A servo motor's encoder and plugs sit in an open-ended housing. The cover closes it and comes off for service.

- The housing's end face is the datum. Its bore is 89 mm, with a lead-in, and is free for 6 mm inward outside a diameter of 83 mm; leads and plugs fill the rest.
- An O-ring of 86 x 1.5 mm seals in that bore, to IP65.
- M4 threads wait in the end face at (±41.8, 27.2) and (±27.7, -40.8) from the axis, y up.
- The encoder, 36 mm across and on the axis, stands 6.7 mm out of the end face. Leads near radius 38 loop up to 3.5 mm out.
- The cover also hides four screw heads sunk in the end face at (±25.6, 43.7) and (±42.4, -27.4).
- The end face is 103 mm wide and 101 mm high. Its corners are cut back, and the cover's must be too, so that the motor's M8 mounting screws at (±40.7, ±40.7) can be reached from behind.
- The motor has 32 mm of length left here. Yearly need: 12,000.

Only the encoder needs height, so I keep the rim 7 mm thick and raise a low crown of 4 mm in the middle. Inside, the ceiling is 4.5 above the joint over the leads and 8.5 over the encoder, which leaves that 1.8 mm.

The seal goes on a pilot, 6 mm long, with the O-ring in a groove round it. A face seal would need even pressure from four screws spread round a wide rim; this one asks no force of them. The pilot has 0.07 of play, since it centres nothing that turns.

Die-cast A380 gives the 2.5 mm walls and the crown in one step. Joint face and pilot are then turned. The screws are countersunk, so nothing stands proud, and they lie outside the O-ring, so their holes need no seals. The outline covers the housing's whole end face, sunk heads included.

The part in build123d (millimetres):

```python
"""Rear cover."""

import math
from build123d import *

FLANGE = 100
STOCK = 0.5  # on the faces of castings that are machined
LEAD_IN = 0.5
RELIEF_WALL, RELIEF_R = 32.9, 7.7
SECTION = [(26.5, 50, 3), (34, 46.5, 1.2), (31, RELIEF_WALL, RELIEF_R), (46.1, RELIEF_WALL, 2), (51.2, 0, 50), (49.5, -10),
           (46.2, -RELIEF_WALL, 2), (RELIEF_WALL, -RELIEF_WALL, RELIEF_R), (RELIEF_WALL, -44.6, 1.5), (14, -50, 20)]
PILOT_L = 6
PILOT_PLAY = 0.03
SEAL_GROOVE_W = 2.1
SEAL_GROOVE_DEEP = 1.15
SEAL_GROOVE_AT = 2.3
REAR_L = 41
REAR_DRAFT = 0.75
FLARED = [(28, 50, 3), (34.1, 46.8, 1.2), *SECTION[2:4], (51.6, 0, 50), (49.8, -10), (49.8, -RELIEF_WALL, 2.5), *SECTION[7:]]
COVER_BORE = 89
COVER_T, COVER_WALL, COVER_EDGE, COVER_ROOM = 7, 2.5, 1, 83.4
COVER_PLAY = 0.07
CROWN_H, CROWN_FOOT, CROWN_TOP = 4, 70, 56
COVER_SCREWS = [(41.8, 27.2), (-41.8, 27.2), (27.7, -40.8), (-27.7, -40.8)]
COVER_SINK = 9
M4_HOLE = 4.5
COVER_GROWN = REAR_L * math.tan(math.radians(REAR_DRAFT))
UP = (Align.CENTER, Align.CENTER, Align.MIN)


def slope(angle):
    return math.tan(math.radians(angle))


def outline(corners):
    """A face through the corners, each rounded by its radius."""
    with BuildSketch() as face:
        Polygon(*[c[:2] for c in corners], align=None)
        for x, y, radius in (c for c in corners if len(c) > 2):
            fillet(face.vertices().sort_by_distance((x, y, 0))[0], radius)
    return face.sketch


def both_sides(half, grown=0.0):
    """The corners of a symmetric section, anticlockwise, with every side moved out by grown."""
    corners, moved = half[::-1] + [(-c[0], *c[1:]) for c in half], []
    for before, here, after in zip(corners[-1:] + corners[:-1], corners, corners[1:] + corners[:1]):
        a, b = ((Vector(*q[:2]) - Vector(*p[:2])).normalized() for p, q in ((before, here), (here, after)))
        at = Vector(*here[:2]) + (a + b).cross(Vector(0, 0, 1)) * grown / (1 + a.dot(b))
        moved.append((at.X, at.Y, *[r + grown * math.copysign(1, a.cross(b).Z) for r in here[2:]]))
    return moved


def section(half, z, grown=0.0):
    return Plane.XY.offset(z) * outline(both_sides(half, grown))


def profile(corners):
    """A half section (radius, z) to revolve about Z."""
    return Plane.XZ * outline(corners)


def facing(points, z, way):
    """Places on the face at z, whose normal is way along Z."""
    return [Location(Plane((x, y, z), z_dir=(0, 0, way))) for x, y in points]


def pilot(bore, play=PILOT_PLAY):
    """The outside of a pilot (radius, distance from its shoulder), with its O-ring groove."""
    r, floor = (bore - play) / 2, bore / 2 - SEAL_GROOVE_DEEP
    return [(r, 0), (r, SEAL_GROOVE_AT), (floor, SEAL_GROOVE_AT), (floor, SEAL_GROOVE_AT + SEAL_GROOVE_W), (r, SEAL_GROOVE_AT + SEAL_GROOVE_W), (r, PILOT_L - LEAD_IN), (r - LEAD_IN, PILOT_L)]


def rear_cover_casting():
    ceiling, room, shoulder, nose = COVER_T - COVER_WALL, COVER_ROOM / 2, COVER_T - COVER_EDGE, -PILOT_L - STOCK
    with BuildPart() as casting:
        loft([section(FLARED, z, COVER_GROWN - inset) for z, inset in ((-STOCK, -STOCK * slope(2)), (shoulder, shoulder * slope(2)), (COVER_T, COVER_EDGE))], ruled=True)
        with Locations((0, 0, nose)):
            Cone(COVER_BORE / 2 + STOCK - 0.15, COVER_BORE / 2 + STOCK + 0.1, PILOT_L, align=UP)
        revolve(profile([(0, COVER_T), (CROWN_FOOT / 2, COVER_T), (CROWN_TOP / 2, COVER_T + CROWN_H, 8), (0, COVER_T + CROWN_H)]), Axis.Z)
        revolve(profile([(0, nose), (room, nose), (room - 0.5, ceiling, 1.5), (CROWN_FOOT / 2 - 0.7, ceiling, 3), (CROWN_TOP / 2 - 0.7, ceiling + CROWN_H, 5.5), (0, ceiling + CROWN_H)]), Axis.Z, mode=Mode.SUBTRACT)
    return casting.part


inside = COVER_ROOM / 2 - 2
with BuildPart() as cover:
    add(rear_cover_casting())
    revolve(profile([(FLANGE, 0), *[(r, -z) for r, z in pilot(COVER_BORE, COVER_PLAY)], (inside, -PILOT_L), (inside, -PILOT_L - 2), (FLANGE, -PILOT_L - 2)]), Axis.Z, mode=Mode.SUBTRACT)
    with Locations(*facing(COVER_SCREWS, COVER_T, 1)):
        CounterSinkHole(M4_HOLE / 2, COVER_SINK / 2, counter_sink_angle=90)

result = cover.part
```
